- Yearly need: 5,000.
- Job: upper arm of sprung wafer tweezers. It presses a wafer's front face against a paddle on the lower arm.
- Positions are from the rear end of the joint face, x forward, z up.
- Heel joint: flat lap, x 0 to 14, 9.6 wide, end radius 4.8. Two spot welds, nuggets 3 across, at x 3 and 7 hold it to the lower arm.
- Paddle at rest: 12 wide, 9.5 deep, rear corner at x 115.8, z -6.7, rising forward at 16 degrees. A 2.5 high step behind it stops the wafer's rim.
- Lower arm's inner face: z -3.1 at x 66, z -4.2 at x 114. It must stay clear until the wafer is clamped.
- Front-face contact: within 6 mm of the rim, 20 mm² at most.
- Fingers press at x 57. Each arm turns about 2 degrees to shut, under 2.5 N at most. A hard pinch puts about 6 N on the wafer.
- Wafers up to 350 °C; isopropanol, acetone, water.

Contact area shapes the front of this arm. A plain lip as wide as the paddle, with 2.2 mm of flat, would touch 26 mm². Four feet 1.8 mm wide touch about 14 mm² and still spread the load over 12 mm.

They hang from a solid wall 2.3 mm ahead of the paddle's step, so their toes land about 5 mm inside the rim. Their step is 3.5 mm against the paddle's 2.5, so they clamp before the arms touch. The soles' edges are rounded by 0.1 mm to spare the wafer.

The arm is cut by laser from 1.52 mm 316L, milled thinner on its outer face and bent. The heel and spring are 0.6 mm thick, which gives a closing force of about 1.8 N, and the grip keeps the full sheet. At 6 N on the feet the narrow neck sees about 330 MPa, so the sheet is cold rolled to a yield of at least 700 MPa.

CAD program (build123d, mm):

```python
"""Finger arm.

The origin is the brief's and z is up, but the arm reaches toward -x: the brief's x 114 is -114 here.
"""

from math import copysign, cos, radians, sin, tan
from build123d import *

length = 125
heel_radius = 4.8
heel_taper = 2  # degrees a side
head_width = 12
head_from = 114
waist = (24, 4.15, 400)  # place, half width and radius of a corner of the outline
belly = (60, 4.65, 260)
neck = (106.8, 0.95, 11)
shoulder = (111.8, head_width / 2, 0.8)
corners = [waist, belly, neck, shoulder]
grip_thick = 1.52  # 16 gauge sheet, as rolled
spring_thick = 0.6  # the jaws shut under about 1.8 N on the grips
head_thick = 0.4
spring_taper = (24, 37)
neck_taper = (92, 111)
taper_blend = 60
root = 15  # the arms part here
root_radius = 40  # a short bend: the arms bear on each other well ahead of the welds, and pry little at them
knee = 66  # from here the arms spread less, so that the shanks meet before the necks are overloaded
knee_gap = 3.1
bow_radius = 200
half_gap = 4.2  # where the heads begin
groove_from = 38
groove_count = 39
groove_pitch = 1
groove_angle = 90
groove_depth = 0.3
bevel = 0.8
bend_radius = 0.6  # 1.5 thicknesses, across the grain of the cold-rolled sheet
wall_lean = 8  # degrees, as are the tilts
paddle_depth = 9.5
paddle_tilt = 16
finger_length = 3
finger_step = 3.5
finger_tilt = paddle_tilt + 1.9  # the toes land first; as the arms bow under the working squeeze, the soles lie flat
finger_ahead = 2.3  # of the paddle's step
finger_count = 4
finger_width = 1.8
finger_corner = 0.4
edge_round = 0.1  # tumbled
overrun = 1  # of the side profile beyond the outline
finger_pitch = (head_width - finger_width) / (finger_count - 1)
slot_width = finger_pitch - finger_width
with BuildLine() as bow:  # inner face of the upper arm, from the side
    FilletPolyline((overrun, 0), (-root, 0), (-knee, knee_gap), (-head_from, half_gap), radius=[root_radius, bow_radius])
spread = (half_gap - knee_gap) / (head_from - knee)
finger_start = Vector(-head_from, half_gap) + Vector(spread, 1).normalized() * head_thick


def jaw_top(start, x, step, tilt):
    """Top face of a jaw: origin at the foot of its wall, x toward the heel."""
    land = start.X - x - step * tan(radians(wall_lean))
    return Plane(Location((x, 0, start.Y + copysign(land * spread, start.Y) - step), (0, tilt, 0)))


paddle_x = paddle_depth * cos(radians(paddle_tilt)) + head_thick * sin(radians(paddle_tilt)) - length
finger_top = jaw_top(finger_start, paddle_x - finger_ahead, finger_step, finger_tilt)
finger_tip = finger_top.from_local_coords((-finger_length, 0, -head_thick))
with BuildLine() as flank:  # one edge of either arm, from above
    heel = CenterArc((-heel_radius, 0), heel_radius, 0, 90 + heel_taper)
    FilletPolyline(heel @ 1, *[(-s, w) for s, w, _ in corners], (-head_from, head_width / 2), radius=[r for *_, r in corners])
with BuildSketch() as plan:  # either arm as far as its head, from above
    with BuildLine():
        add(flank.line)
        Line((-head_from, head_width / 2), (-head_from, 0))
        mirror(about=Plane.XZ)
    make_face()


def on(curve, place, above=0):
    """The point of the bow or the flank at a place along the arm."""
    return Vector(curve.wire().intersect(Plane.YZ.offset(-place))[0]) + Vector(0, above)


def handle_strip():
    """Heel, spring, grip and neck of the upper arm, wider than their outline."""
    back = [(overrun, spring_thick), (-root, spring_thick), on(bow, spring_taper[0], spring_thick), on(bow, spring_taper[1], grip_thick),
            (-knee, knee_gap + grip_thick), on(bow, neck_taper[0], grip_thick),
            finger_start + Vector(1, -spread) * (head_from - neck_taper[1]), finger_start]
    radii = [root_radius - spring_thick, taper_blend, taper_blend, bow_radius + grip_thick, taper_blend, taper_blend]
    vee = 2 * groove_depth * tan(radians(groove_angle / 2))
    over = bevel / 6
    with BuildPart() as edge_bevel:
        for place in range(spring_taper[0], neck_taper[1] - 2, 2):
            with BuildSketch(Plane.YZ.offset(-place)), Locations((on(flank, place).Y, on(bow, place, grip_thick).Y)):
                Polygon((over, over), (-bevel - over, over), (over, -bevel - over), align=None)
        loft()
        mirror(about=Plane.XZ)
    with BuildPart() as strip:
        with BuildSketch(Plane.XZ):
            with BuildLine():
                add(bow.line)
                FilletPolyline(*back, radius=radii)
                Line(back[0], (overrun, 0))
                Line(back[-1], (-head_from, half_gap))
            make_face()
            for n in range(groove_count):
                with Locations(on(bow, groove_from + n * groove_pitch, grip_thick)):
                    Polygon((0, -groove_depth), (vee, groove_depth), (-vee, groove_depth), align=None, mode=Mode.SUBTRACT)
        extrude(amount=head_width, both=True)
        add(edge_bevel.part, mode=Mode.SUBTRACT)
    return strip.part


def handle():
    """What the two arms have in common."""
    with BuildPart() as part:
        extrude(plan.sketch, amount=half_gap + 2 * grip_thick, both=True)
        add(handle_strip(), mode=Mode.INTERSECT)
    return part.part


def head_line(start, top, step, reach):
    """The top face of a head, from the side: forward, down a wall, and forward again as the jaw."""
    brow = top.origin + (step * tan(radians(wall_lean)), 0, step)
    path = [brow, top.origin, top.from_local_coords((-reach, 0))]
    with BuildLine(mode=Mode.PRIVATE) as line:
        FilletPolyline(start, *[(x, z) for x, _, z in path], radius=[bend_radius + head_thick, bend_radius])
    return line.wire()


def head_strip(start, top, step, reach, width=head_width):
    with BuildPart() as part:
        with BuildSketch(Plane.XZ):
            with BuildLine():
                add(head_line(start, top, step, reach))
                offset(amount=head_thick, side=Side.LEFT)
            make_face()
        extrude(amount=width / 2, both=True)
    return part.part


with BuildPart() as arm:
    add(head_strip(finger_start, finger_top, finger_step, finger_length))
    with BuildSketch(), Locations((finger_top.origin.X, 0)), GridLocations(0, finger_pitch, 1, finger_count - 1):
        RectangleRounded(finger_length + overrun, slot_width, finger_corner, align=(Align.MAX, Align.CENTER))
    extrude(amount=half_gap, mode=Mode.SUBTRACT)  # the ends of the slots stand upright, not square to the sheet
    fillet(edges().filter_by(Axis(finger_tip, finger_top.z_dir)).group_by(Axis.X)[0], finger_corner)
    soles = faces().filter_by(finger_top).group_by(Axis.Z)[0]
    fillet(soles.edges().group_by(Axis.X)[0], edge_round)  # runs on from the toes, all round the underside
    add(handle())

result = arm.part
```
